- Datum: motor axis, y up, z negative toward the motor.
- Closes an oil-filled gear case at z −100 and joins the motor to it. 5 mm dowels at (47, 38), (−22, −62); M5 screws arrive from the case at (±28, 49), (58, 14), (−58, −14), (±60, −52), (−7, −61).
- Countershaft at (27.9, −25.1): ball bearing 32 × 10, rear face −112, on a 0.5 mm shim; its 67.6 mm wheel reaches z −101.
- Motor shaft: seal 26 × 7, rear face −112; ball bearing 35 × 11, rear face −127, on a 1.7 mm wave washer.
- Motor frame: face at z −153, bore 98 H7, M5 tie bolts at radius 55 on both axes. The rotor's air gap is 0.3 mm. The stator's end winding, 83 mm across, reaches into the cover as far as z −143.
- Keep clear: base plate at y −70; case feet beyond x ±49, below y −59.5; foot screws with 16 mm washers at x ±57, z −122, fitted from above.
- M5 breather on top, y 63, z −106.
- Yearly need: 144.

This piece is a lid, a bearing carrier and a motor flange in one, so I sand cast it in A356, joint up, with a ring core round the neck.

The neck is 97 mm across. The foot washers begin 57 − 8 = 49 mm from the axis, so they pass it by 0.5 mm. Behind it the flange widens again to four lugs with M5 threads for the tie bolts, each backed by two gussets.

The air gap decides the accuracy. The spigot is turned to 98 h7, 3 mm long, and runs within 0.04 mm of the motor bearing's seat. The seal and that bearing sit back to back with a thin web between them.

The lid is 12 mm thick, which gives the M5 screws ample thread. Inside, ribs run out from both bearing bosses, and a 69 mm pocket clears the wheel. The lower edge stops 1 mm above the base plate, and two notches clear the case's feet.

CAD program (build123d, mm):

```python
"""Gear cover. Closes the gear case, on sealant, and carries the motor's seal and its front bearing, which floats on a wave washer."""

import math
from functools import cache
from build123d import *

SHAFT_H = 70
DRAFT = 1.2
INNER_DRAFT = 2
STOCK = 2
BLEND = 2
CASE_HALF, CASE_TOP = 68, 63
CASE_KNEE, CASE_SHOULDER = 20, (60, 43)
JOINT_Z = -100
COVER_BACK_Z = -112
COVER_SCREWS = ((28, 49), (-28, 49), (58, 14), (-58, -14), (60, -52), (-60, -52), (-7, -61))
DOWELS, DOWEL_DEPTHS, DOWEL_HOLES = ((47, 38), (-22, -62)), (7, 6), (4.98, 5.03)  # in the case and in the cover
COVER_LOW, COVER_NOTCH = 69, (48, -58.5, 3)  # the cover clears the base plate and the rear feet: the notches' corner and its radius
GEAR_ROOM = ((6, -62), (22, -62), (42, -54), (54, -44), (60, -30), (61, -1), (50, 8), (50, 23), (36, 39), (22, 42), (17, 55), (0, 57), (-17, 55), (-22, 41), (-34, 41), (-43, 46),
             (-55, 39), (-61, 20), (-61, -1), (-50, -8), (-50, -20), (-61, -27), (-61, -37), (-42, -53), (1, -53))
WHEEL_POCKET = (69, -87.5, -102.5)  # milled round the first wheel, into case and cover, so that the joint keeps 5.5 of land
NECK_D, FLANGE_D, FLANGE_Z, SPIGOT_D, SPIGOT_L, SPIGOT_WALL = 97, 112, -140, 98, 3, 4
SPIGOT_PLAY = 0.03
GUSSET_L, GUSSET_T = 14, 3
FRAME_Z = (-153, -255)
TIE_R = 55
TIE_LUG = 13
TIE_BOLTS = ((TIE_R, 0), (0, TIE_R), (-TIE_R, 0), (0, -TIE_R))
BREATHER_Z = -106
BREATHER_THREAD = 8
CENTRES, COUNTER_ANGLE = 37.5, -42
COUNTER = (CENTRES * math.cos(math.radians(COUNTER_ANGLE)), CENTRES * math.sin(math.radians(COUNTER_ANGLE)))
BEARINGS = {"Cover": (12, 32, 10, 18.5, -112), "Motor": (15, 35, 11, 21.4, -127), "Shield": (15, 35, 11, 21.4, -264)}  # bore, outside, width, inner ring's outside, rear face
SHIM = (22, 32, 0.5)  # DIN 988, behind the countershaft's ball bearing; chosen at assembly for 0.05 to 0.15 of end play
INPUT_SEAL = (14, 26, 7, -112)
COVER_RIB_Z, COVER_RECESS_Z, COVER_HOLLOW_Z, COVER_BOSS_D, COVER_RIB = -103, -107.5, -122, 46, 4
COUNTER_BOSS = (42, 6)
COUNTER_RELIEF = (22, 1)
COVER_THROAT = 23
WAVE_H = 1.7
PITCH = {2.5: 0.45, 3: 0.5, 4: 0.7, 5: 0.8, 6: 1, 8: 1.25, 10: 1.5, 12: 1.75, 16: 1.5}
TAP_DRILL = {2.5: 2.05, 3: 2.5, 4: 3.3, 5: 4.2, 6: 5, 8: 6.8, 10: 8.5, 12: 10.2, 16: 14.5}
HIGH = (Align.CENTER, Align.CENTER, Align.MAX)


def facing(origin, way):
    """A place whose Z points along way."""
    return Location(Plane(origin, z_dir=way))


def turned(half_section):
    """A solid of revolution about Z from (radius, z) corners."""
    with BuildPart() as part:
        with BuildSketch(Plane.XZ):
            Polygon(*half_section, align=None)
        revolve(axis=Axis.Z)
    return part.part


def blind_hole(d, depth):
    """A drilled hole down from z = 0, with the drill's point."""
    return turned([(0, 0), (d / 2, 0), (d / 2, -depth), (0, -depth - 0.3 * d)])


def tapped_hole(d, depth):
    """A blind thread down from z = 0; the tap drill goes three pitches further."""
    core, drilled = TAP_DRILL[d] / 2, depth + 3 * PITCH[d]
    return turned([(0, 0), (d / 2, 0), (d / 2, -depth), (core, -depth), (core, -drilled), (0, -drilled - 0.6 * core)])


def seat(d, depth, lead=0.5):
    """A bore down from z = 0 with a lead-in."""
    return turned([(0, 0), (d / 2 + lead, 0), (d / 2, -lead), (d / 2, -depth), (0, -depth)])


def edges_at(part, z):
    """The edges that lie level at a height."""
    return part.edges().filter_by(Plane.XY).filter_by_position(Axis.Z, z - 0.01, z + 0.01)


def case_outline(bottom):
    x, y = CASE_SHOULDER
    with BuildSketch() as outline:
        with BuildLine():
            Polyline((-x, y), (-CASE_HALF, CASE_KNEE), (-CASE_HALF, -bottom), (CASE_HALF, -bottom), (CASE_HALF, CASE_KNEE), (x, y))
            ThreePointArc((x, y), (0, CASE_TOP), (-x, y))
        make_face()
        fillet(outline.vertices().filter_by_position(Axis.Y, 0, CASE_TOP), 14)
    return outline.sketch


@cache
def gear_room():
    """The opening of the case at the joint, with bosses for the screws and dowels."""
    with BuildSketch() as room:
        Polygon(*GEAR_ROOM, align=None)
        fillet(room.vertices(), 4.5)
    return room.sketch


def lugged_ring(d, places, width):
    """A disc with round-ended lugs that reach out to places."""
    with BuildSketch() as outline:
        Circle(d / 2)
        for x, y in places:
            with Locations((x / 2, y / 2)):
                SlotCenterToCenter(math.hypot(x, y), width, rotation=math.degrees(math.atan2(y, x)))
    return outline.sketch


def cover_notches(stock=0):
    x, y, corner = COVER_NOTCH
    with BuildSketch() as notches:
        with Locations(*[(side * (x + stock + 20), y - stock - 20) for side in (-1, 1)]):
            RectangleRounded(40, 40, corner)
    return notches.sketch


@cache
def gear_cover_casting():
    """As cast, parted at the back of its plate; a core forms the neck. Ribs run out from both bearing bosses."""
    top, back = JOINT_Z + STOCK, FRAME_Z[0] - SPIGOT_L - STOCK
    with BuildSketch() as plate:
        add(case_outline(COVER_LOW + STOCK))
        add(cover_notches(STOCK), mode=Mode.SUBTRACT)
    with BuildSketch(Plane.XY.offset(COVER_RECESS_Z)) as ribs:
        with Locations((0, 0), COUNTER):
            Circle(COVER_BOSS_D / 2 - 3)
        for middle, angles in (((0, 0), (18, 65, 115, 153, 194, 228)), (COUNTER, (-45, -115))):
            for angle in angles:
                with Locations(Location(middle, angle)):
                    Rectangle(SHAFT_H + 20, COVER_RIB, align=(Align.MIN, Align.CENTER))
        fillet([corner for corner in ribs.vertices() if min(math.dist((corner.X, corner.Y), middle) for middle in ((0, 0), COUNTER)) < COVER_BOSS_D / 2], BLEND)
        add(offset(gear_room(), 1, mode=Mode.PRIVATE), mode=Mode.INTERSECT)
    with BuildPart() as casting:
        extrude(Plane.XY.offset(COVER_BACK_Z) * plate.sketch, top - COVER_BACK_Z, taper=DRAFT)
        with Locations((0, 0, COVER_BACK_Z)):
            Cylinder(NECK_D / 2, COVER_BACK_Z - FLANGE_Z, align=HIGH)
        with Locations((*COUNTER, COVER_BACK_Z)):
            Cone(COUNTER_BOSS[0] / 2 - 2, COUNTER_BOSS[0] / 2, COUNTER_BOSS[1], align=HIGH)
        with BuildSketch(Plane((0, 0, FLANGE_Z), (1, 0, 0), (0, 0, -1))) as flange:
            add(lugged_ring(FLANGE_D, TIE_BOLTS, TIE_LUG))
            fillet([corner for corner in flange.vertices() if abs(math.hypot(corner.X, corner.Y) - FLANGE_D / 2) < 0.01], 3)
        extrude(amount=FLANGE_Z - back + STOCK, taper=DRAFT)
        split(bisect_by=Plane.XY.offset(back), keep=Keep.TOP)
        fillet(edges_at(casting, FLANGE_Z).sort_by(SortBy.LENGTH)[-1], BLEND)
        for angle in range(0, 360, 90):  # a gusset on each side of a tie bolt's lug
            with BuildSketch(*[Plane.XZ.rotated((0, 0, angle)).offset(side * (TIE_LUG - GUSSET_T - 1) / 2) for side in (-1, 1)]):
                Polygon((NECK_D / 2 - 1, FLANGE_Z), (TIE_R, FLANGE_Z), (NECK_D / 2 - 1, FLANGE_Z + GUSSET_L), align=None)
            extrude(amount=GUSSET_T / 2, both=True)
        boss, wall, face = COVER_BOSS_D / 2, SPIGOT_D / 2 - SPIGOT_WALL, BEARINGS["Motor"][4] - STOCK
        with BuildPart(mode=Mode.SUBTRACT) as hollow:
            add(turned([(0, back), (wall, back), (wall - 1.5, COVER_HOLLOW_Z), (boss + 1, COVER_HOLLOW_Z), (boss, face), (0, face)]))
            fillet(hollow.edges().group_by(Axis.Z)[-1], 4)
        extrude(Plane.XY.offset(top) * gear_room(), COVER_RECESS_Z - top, taper=INNER_DRAFT, mode=Mode.SUBTRACT)
        extrude(ribs.sketch, COVER_RIB_Z - COVER_RECESS_Z, taper=INNER_DRAFT)
    return casting.part


rear, motor, seal = BEARINGS["Cover"], BEARINGS["Motor"], INPUT_SEAL
with BuildPart() as cover:
    add(gear_cover_casting())
    split(bisect_by=Plane.XY.offset(JOINT_Z), keep=Keep.BOTTOM)
    split(bisect_by=Plane.XY.offset(FRAME_Z[0] - SPIGOT_L), keep=Keep.TOP)
    split(bisect_by=Plane.XZ.offset(COVER_LOW), keep=Keep.BOTTOM)
    extrude(Plane.XY.offset(JOINT_Z) * cover_notches(), COVER_BACK_Z - JOINT_Z, mode=Mode.SUBTRACT)
    with Locations((*COUNTER, JOINT_Z)):
        Cylinder(WHEEL_POCKET[0] / 2, JOINT_Z - WHEEL_POCKET[2], align=HIGH, mode=Mode.SUBTRACT)
    with BuildSketch(Plane.XY.offset(FRAME_Z[0])):
        Circle(CASE_HALF + 10)
        Circle((SPIGOT_D - SPIGOT_PLAY) / 2, mode=Mode.SUBTRACT)
    extrude(amount=-SPIGOT_L, mode=Mode.SUBTRACT)
    with Locations((*COUNTER, COVER_RIB_Z)):
        add(seat(rear[1], COVER_RIB_Z - rear[4] + SHIM[2]), mode=Mode.SUBTRACT)
        Cylinder(COUNTER_RELIEF[0] / 2, COVER_RIB_Z - rear[4] + SHIM[2] + COUNTER_RELIEF[1], align=HIGH, mode=Mode.SUBTRACT)
    with Locations((0, 0, COVER_RIB_Z)):
        add(seat(seal[1], COVER_RIB_Z - seal[3]), mode=Mode.SUBTRACT)
        Cylinder(COVER_THROAT / 2, COVER_RIB_Z - motor[4], align=HIGH, mode=Mode.SUBTRACT)
    with Locations(facing((0, 0, motor[4] - STOCK), (0, 0, -1))):
        add(seat(motor[1], STOCK + motor[2] + WAVE_H), mode=Mode.SUBTRACT)
    with Locations(*[(*at, JOINT_Z) for at in COVER_SCREWS]):
        Cylinder(5 / 2, JOINT_Z - COVER_BACK_Z, align=HIGH, mode=Mode.SUBTRACT)
    with Locations(*[(*at, JOINT_Z) for at in DOWELS]):
        add(blind_hole(DOWEL_HOLES[1], DOWEL_DEPTHS[1]), mode=Mode.SUBTRACT)
    with Locations(*[(*at, FLANGE_Z) for at in TIE_BOLTS]):
        Cylinder(5 / 2, FLANGE_Z - FRAME_Z[0], align=HIGH, mode=Mode.SUBTRACT)
    with Locations(facing((0, CASE_TOP, BREATHER_Z), (0, 1, 0))):
        add(tapped_hole(5, BREATHER_THREAD), mode=Mode.SUBTRACT)

result = cover.part
```
